A doll's powered head has to lift off its neck and go back facing the same way. This bolt stays in the neck and receives it.

- Datum: the top face of a steel boss, 24 mm across, tapped M16 × 1.5 right through and 18 mm deep.
- The head's shaft comes down from above. It ends in an 8 mm square, 10 mm long, with corners of 0.5 mm radius. Above the square, a 17.5 mm flange rests on top of this part.
- A hand nut, M20 × 1.5, pulls the flange down. It reaches 8 mm below this part's top and mustn't touch the boss.
- Bending 6 N m, twist 2 N m.
- Needed: 200 a year, for dry indoor use.

Two threads and a square must share one axis, or the head stands crooked. I turn both threads in one chucking from 304 bar and broach the square right through, so that a square key can also drive the bolt home. It goes in with thread lock, as the head's twist and the hand that undoes the nut can both work its M16 thread loose.

The square is 8.2 mm. That lets the shaft drop in with 0.1 mm a side, at the price of about 1.7° of free turn each way until the nut clamps the flange.

Below the shoulder the thread goes 12 mm down. A relief of 13.8 × 3 mm lets the shoulder seat fully. This is the weakest section, with 1.1 mm of wall at the square's corners, but bending gives only 6,000 / 203 mm³ = 30 MPa.

The M20 part is 12.5 mm high, so the nut's foot stays 4.5 mm above the boss. Chamfers of 1 mm lead both threads in.

The part in FreeCAD (millimetres):

```python
"""Coupling bolt."""

import FreeCAD as App
import Part
from FreeCAD import Vector


def make_turned(profile):
    """A round piece from its (radius, z) outline."""
    points = [Vector(r, 0, z) for r, z in profile]
    face = Part.Face(Part.makePolygon(points + points[:1]))
    return face.revolve(Vector(0, 0, 0), Vector(0, 0, 1), 360)


NECK_THREAD = 16
LOCK_THREAD = 20
NECK_DEPTH, NECK_RELIEF = 12, (13.8, 3)
SQUARE = 8
SQUARE_PLAY = 0.2
COUPLING_H = 12.5


def coupling_profile():
    r, top, (relief, wide) = NECK_THREAD / 2, LOCK_THREAD / 2, NECK_RELIEF
    return [(0, -NECK_DEPTH), (r - 1, -NECK_DEPTH), (r, 1 - NECK_DEPTH), (r, -wide), (relief / 2, -wide), (relief / 2, 0), (top - 1, 0), (top, 1), (top, COUPLING_H - 1), (top - 1, COUPLING_H), (0, COUPLING_H)]


side = SQUARE + SQUARE_PLAY
square = Part.makeBox(side, side, 4 * COUPLING_H, Vector(-side / 2, -side / 2, -2 * COUPLING_H))
bolt = make_turned(coupling_profile()).cut(square)

result = bolt
Part.show(result)
```
